A servo motor reads its angle from a small magnet that turns with the shaft. I need the piece that carries this magnet.

Take the shaft's last step as datum. Beyond it a steel stub, 7.98 mm across, runs on for 5 mm. From 1 mm on, the stub has a flat 3.5 mm from the axis. The magnet is a disc 10 mm across and 2.5 mm thick; its outer face belongs 14 mm from the datum, on the axis, facing a sensor board at 16.5 mm. The fixed plate round the stub has a 22 mm hole.

The stub carries stray flux from a brake, and none of it should be led to the magnet. The shaft turns at up to 3,000 rpm both ways, and the angle must not slip. The piece goes on from the shaft's end; until the plate is fitted, it can also be reached from the side. Yearly need: 12,000.

Steel would lead the brake's flux straight to the magnet, so the hub is aluminium 6061. It is a small round piece, turned from bar.

The magnet's pocket is 10.04 mm across and 2.5 mm deep, at the end of a hub 14 mm long. The magnet starts 11.5 mm from the datum, which leaves 6.5 mm without steel between it and the stub. The 8 mm bore runs right through to the pocket. Both are turned in one chucking, so the magnet runs true to the shaft.

The outside is 18 mm across, 2 mm clear of the plate all round. That leaves a 5 mm wall over the stub, enough thread for an M3 set screw. The screw sits 3 mm from the datum, inside the flat, so it presses on a face and fixes the angle in both directions. Thread-locking compound keeps it tight. Lead-ins at bore and pocket help the stub and the magnet in. The magnet has 0.04 mm of play in its round pocket, so it must be glued in, or it could turn or drop out.

The model, in build123d:

```python
"""Encoder hub, built along z from the shaft's last step at z = 0.

Names that end in _X are places along the motor, counted from its mounting face; the step lies at 177.
"""

from build123d import *

LEAD = 0.5  # lead-in chamfer
PLAY = 0.04
STUB_X = 177
STUB_D = 8
ENCODER_HUB_R, SET_SCREW_X = 9, 180
MAGNET_X, COUNT_MAGNET = 188.5, (10, 2.5)  # in the hub's nose, off the steel shaft; the magnet's diameter and thickness


def outline(points, plane=Plane.XY):
    """A closed sketch through points; a third number rounds that corner."""
    with BuildSketch(plane) as sketch:
        with BuildLine():
            Polyline(*[p[:2] for p in points], close=True)
        make_face()
        for radius in sorted({p[2] for p in points if len(p) > 2}):
            spots = [Vector(p[:2]) for p in points if p[2:] == (radius,)]
            fillet([v for v in sketch.vertices() if any((Vector(v) - s).length < 0.001 for s in spots)], radius)
    return sketch.sketch


def section(points):
    """Half a section, as (radius, z), to revolve about z."""
    return outline(points, Plane.XZ)


def roof(y):
    """A plane that faces up at height y; its x runs along the motor."""
    return Plane((0, y, 0), x_dir=(0, 0, 1), z_dir=(0, 1, 0))


MAGNET_SEAT = MAGNET_X - STUB_X
HUB_NOSE = MAGNET_SEAT + COUNT_MAGNET[1]
HUB_LINE = [(ENCODER_HUB_R - LEAD, HUB_NOSE), (ENCODER_HUB_R, HUB_NOSE - LEAD), (ENCODER_HUB_R, 0)]
MAGNET_POCKET = [((COUNT_MAGNET[0] + PLAY) / 2 + 0.3, HUB_NOSE), ((COUNT_MAGNET[0] + PLAY) / 2, HUB_NOSE - 0.3), ((COUNT_MAGNET[0] + PLAY) / 2, MAGNET_SEAT), (STUB_D / 2, MAGNET_SEAT)]

with BuildPart() as hub:
    revolve(section([*reversed(MAGNET_POCKET), *HUB_LINE, (STUB_D / 2 + LEAD, 0), (STUB_D / 2, LEAD)]), Axis.Z)
    with BuildSketch(roof(0)):
        with Locations((SET_SCREW_X - STUB_X, 0)):
            Circle(1.5)
    extrude(amount=ENCODER_HUB_R, mode=Mode.SUBTRACT)

result = hub.part
```
